Floor plate of a wafer grinder weighing up to 4 t. Datum: middle of the front edge, x right, y rearward, in mm.

- Skin above: 1640 wide, 1900 deep, front corners chamfered 20.
- Fixed on top for good: 100 mm square steel beams, two lengthwise at x ±745, four across at y 75, 736, 957, 1715; two 80 × 40 posts at (±559, 1855).
- Standing loose on top: a drip tray, 1380 × 648, centred at y 1336.
- Nine M20 levelling feet: x −768, −74, 620; y 48, 930, 1688. On a poor floor three may carry everything.
- Six castors, each with four M8 screws on 66 × 86: x −770 and 685 at y 260 and 1588; x −400 and 300 at y 1715.
- Air outlet: a vented cover of 1290 × 540 closes it from below, centred at (−40, 405.5), with M6 screws on 1200 × 516.

Cleanroom, 20 to 25 °C. 40 a year.

The plate has to carry 4 t, take feet and castors, and finish flush with the skin. It is 12.7 mm S235, which welds readily to the beams, cut by laser to 1640 × 1900 with the skin's 20 mm chamfers.

All 37 threads are cut straight into the plate, so no nuts need welding on. M20 gets 12.7 / 2.5 = 5 turns. If three feet carry the whole 39 kN, they need not share it evenly. Even if one took it all, its thread would see 39 000 / (π × 17 × 12.7 / 2) = 115 MPa in shear, and S235 yields in shear at about 0.58 × 235 = 136 MPa. Every foot lies under a beam, so its load goes up into the frame and hardly bends the plate.

The air outlet measures 1230 × 480 with 40 mm corner radii. The cover overlaps it by 30 mm all round, and the M6 threads lie 18 mm outside its front and rear edges. Behind the outlet the plate has threaded holes only, because the drip tray stands there.

CAD program (build123d, mm):

```python
"""Sole plate."""

from math import radians, sin, tan
from build123d import *

CUT = Mode.SUBTRACT
MIDDLE = [(0, 0)]


def grid(us, vs):
    return [(u, v) for u in us for v in vs]


def pair(pitch, about=0):
    return about - pitch / 2, about + pitch / 2


def four(w, h, about=(0, 0)):
    return grid(pair(w, about[0]), pair(h, about[1]))


def rect(w, h, r=0, about=(0, 0)):
    (u0, u1), (v0, v1) = pair(w, about[0]), pair(h, about[1])
    return [(u0, v0, r), (u1, v0, r), (u1, v1, r), (u0, v1, r)]


def both_halves(points):
    """The right half of an outline, closed by its mirror image."""
    return [*points, *[(-p[0], *p[1:]) for p in reversed(points)]]


HALF = 820
DEPTH = 1900
CHAMFER = 20
SOLE = 12.7
BEAMS_Y = (75, 736, 957, 1715)
FEET_X, FOOT_OFFSET = (-768, -74, 620), -27
FEET_Y = [BEAMS_Y[k] + FOOT_OFFSET for k in (0, 2, 3)]
CASTORS = grid((-770, 685), (260, 1588)) + grid((-400, 300), BEAMS_Y[3:])  # if only four of the six carry the grinder's 4 t, about 1000 kg each
CASTOR_HOLES = four(66, 86)
FLOOR_COVER, FLOOR_COVER_HOLES = (1290, 540), four(1200, 516)
FLOOR_COVER_AT = (-40, sum(BEAMS_Y[:2]) / 2)
WAYS = {"+X": (1, 0, 0), "-X": (-1, 0, 0), "+Y": (0, 1, 0), "-Y": (0, -1, 0), "+Z": (0, 0, 1), "-Z": (0, 0, -1)}


def across(axis, at):
    return {"X": Plane.YZ.offset(at), "Y": Plane.XZ.offset(-at), "Z": Plane.XY.offset(at)}[axis]


def spots(way, at, points):
    """Places on a face that looks that way, each with its z out of the face."""
    return [Location(Plane(across(way[1], at).from_local_coords(tuple(p)), z_dir=WAYS[way])) for p in points]


def outline(axis, at, points):
    corners = []
    for before, here, after in zip(points[-1:] + points[:-1], points, points[1:] + points[:1]):
        p, r = Vector(here[:2]), here[2] if len(here) > 2 else 0
        a, b = (Vector(before[:2]) - p).normalized(), (Vector(after[:2]) - p).normalized()
        half = radians(a.get_angle(b)) / 2
        if r > 0:
            corners.append([p + a * r / tan(half), p + (a + b).normalized() * (r / sin(half) - r), p + b * r / tan(half)])
        else:
            corners.append([p - a * r, p - b * r] if r else [p])
    with BuildSketch(across(axis, at)) as sketch:
        with BuildLine():
            for corner, following in zip(corners, corners[1:] + corners[:1]):
                if len(corner) == 3:
                    ThreePointArc(*corner)
                elif len(corner) == 2:
                    Line(*corner)
                if (following[0] - corner[-1]).length > 1e-6:
                    Line(corner[-1], following[0])
        make_face()
    return sketch.sketch


def prism(axis, start, end, points, mode=Mode.ADD):
    extrude(outline(axis, start, points), amount=end - start, dir=WAYS["+" + axis], mode=mode)


def boss(axis, start, end, d, points=MIDDLE, mode=Mode.ADD):
    with Locations(*spots("+" + axis, (start + end) / 2, points)):
        Cylinder(d / 2, abs(end - start), mode=mode)


def bore(axis, start, end, d, points=MIDDLE):
    boss(axis, start, end, d, points, CUT)


def shifted(points, about):
    return [(about[0] + u, about[1] + v) for u, v in points]


with BuildPart() as part:
    prism("Z", -SOLE, 0, both_halves([(HALF - CHAMFER, 0, 4), (HALF, CHAMFER, 4), (HALF, DEPTH, 4)]))
    prism("Z", -SOLE, 0, rect(FLOOR_COVER[0] - 60, FLOOR_COVER[1] - 60, 40, FLOOR_COVER_AT), CUT)
    bore("Z", -SOLE, 0, 6, shifted(FLOOR_COVER_HOLES, FLOOR_COVER_AT))  # tapped M6
    bore("Z", -SOLE, 0, 20, grid(FEET_X, FEET_Y))  # tapped M20
    bore("Z", -SOLE, 0, 8, [(x + u, y + v) for x, y in CASTORS for u, v in CASTOR_HOLES])  # tapped M8

result = part.part
```
